Valve for the server half of a coolant connector: shut, it fills the nose's tip flush; open, coolant flows through and round it.

- All positions from the nose tip, rearwards.
- Nose: 9.3 mm land to 3.9 mm, then a cone of 30° a side up to a 12.6 mm bore. The cone is the stop.
- Seal: O-ring, bore 6.5, cord 1.5, on the 9.3 mm land, which starts at 1 mm.
- A fixed stem with a 9.2 mm flat face pushes the valve back 13.2 mm, plus 0.5 mm overrun.
- Spring: 10.5 mm outside, 8.8 mm inside, 25.3 mm long when shut, rear end at 33.6 mm; 11 N shut, 18 N open.
- The spring's seat reaches forward to 31.6 mm; stay clear of it.
- Coolant comes from behind, up the middle of the spring, and must reach the space round the front end through at least 38 mm².
- Shut at 16 bar: 109 N forwards. Burst is three times that.
- Water or glycol, to 65 °C; 100,000 a year.

Coolant arrives inside the spring but has to leave outside the head, so the poppet is a hollow skirt with a solid head and openings between them. It is turned from 316 for the coolant.

The 9.2 mm head carries a groove 1 mm behind its face, with a 6.75 mm floor. The ring, stretched 4%, is squeezed 13% in the 9.3 mm land. Behind the head a cone of 30° a side meets the nose's cone and takes the 109 N.

Six 3.6 mm holes, drilled square to that cone in an indexing jig, open 61 mm². They break out about 0.6 mm behind the groove, so the seal's groove stays whole.

The 12.5 mm skirt guides the poppet over 7 mm. The spring sits inside it, on a step at 8.3 mm in a 10.9 mm pocket, which leaves a 0.8 mm wall. At 14.2 mm long, the poppet ends at 27.9 mm on overrun, 3.7 mm clear of the seat.

CAD program (OpenSCAD, mm):

```openscad
// Poppet.

$fn = 96;

BREAK = 0.2;  // edge break
PLAY = 0.1;  // of the poppet's head and skirt in the nose, on the diameter
GROOVE_W = 2;
GROOVE_EDGE = 0.15;
HEAD_GROOVE_D = 6.75;
CONE_ANGLE = 30;
DRILL_POINT = 140;
NOSE_BORE = 12.6;
VALVE_BORE = 9.3;
HEAD_L = 3.8;
HEAD_LAND = 1;
HEAD_D = VALVE_BORE - PLAY;
POPPET_L = 14.2;
POPPET_BORE = 9;
POPPET_FLOOR_AT = 6.2;
POPPET_SEAT_AT = 8.3;
POPPET_SKIRT_BORE = 10.9;
POPPET_HOLES = 6;
POPPET_HOLE_D = 3.6;
POPPET_HOLE_DEPTH = 3.3;
POPPET_D = NOSE_BORE - PLAY;
EPS = 0.01;  // overlap of cutters

// Length of a cone between two diameters.
function run(d0, d1, angle) = abs(d1 - d0) / 2 / tan(angle);

POPPET_CONE_L = run(HEAD_D, POPPET_D, CONE_ANGLE);

// Outline of the pocket in which a spring sits: seat, wall, lead-in.
function skirt(hole, bore, seat_at, end) = [
    [hole, seat_at],
    [bore, seat_at],
    [bore, end - BREAK],
    [bore + 2 * BREAK, end],
    [bore + 2 * BREAK, end + EPS],
];

// Outlines are lists of [diameter, z].
HEAD_LINE = [[HEAD_D - 2 * BREAK, 0], [HEAD_D, BREAK], [HEAD_D, HEAD_L]];
POPPET_LINE = concat(HEAD_LINE, [
    [POPPET_D, HEAD_L + POPPET_CONE_L],
    [POPPET_D, POPPET_L - BREAK],
    [POPPET_D - 2 * BREAK, POPPET_L],
]);
POPPET_DRILL_LINE = [
    [0, POPPET_FLOOR_AT - run(0, POPPET_BORE, DRILL_POINT / 2)],
    [POPPET_BORE, POPPET_FLOOR_AT],
];
POPPET_SKIRT_LINE = skirt(POPPET_BORE, POPPET_SKIRT_BORE, POPPET_SEAT_AT, POPPET_L);
POPPET_HOLE_AT = [(HEAD_D + POPPET_D) / 4, HEAD_L + POPPET_CONE_L / 2];  // radius and z of the middle of the cone

// Half section between an outline and the axis, ready to revolve.
module section(outline) {
    polygon(concat(
        [[0, outline[0][1]]],
        [for (p = outline) if (p[0] > 0) [p[0] / 2, p[1]]],
        [[0, outline[len(outline) - 1][1]]]
    ));
}

// Section of an O-ring groove with both edges broken, ready to revolve.
module seal_groove(land_d, floor_d, z) {
    land = land_d / 2;
    floor_r = floor_d / 2;
    edge = land - GROOVE_EDGE;
    polygon([
        [land + EPS, z - GROOVE_EDGE],
        [land, z - GROOVE_EDGE],
        [edge, z],
        [floor_r, z],
        [floor_r, z + GROOVE_W],
        [edge, z + GROOVE_W],
        [land, z + GROOVE_W + GROOVE_EDGE],
        [land + EPS, z + GROOVE_W + GROOVE_EDGE],
    ]);
}

module hole() {
    translate([POPPET_HOLE_AT[0], 0, POPPET_HOLE_AT[1]])
        rotate([0, 90 + CONE_ANGLE, 0])  // square to the cone
            cylinder(d = POPPET_HOLE_D, h = 2 * POPPET_HOLE_DEPTH, center = true);
}

module poppet() {
    difference() {
        rotate_extrude() section(POPPET_LINE);
        rotate_extrude() seal_groove(HEAD_D, HEAD_GROOVE_D, HEAD_LAND);
        rotate_extrude() section(concat(POPPET_DRILL_LINE, POPPET_SKIRT_LINE));
        for (i = [0 : POPPET_HOLES - 1])
            rotate([0, 0, i * 360 / POPPET_HOLES]) hole();
    }
}

poppet();
```
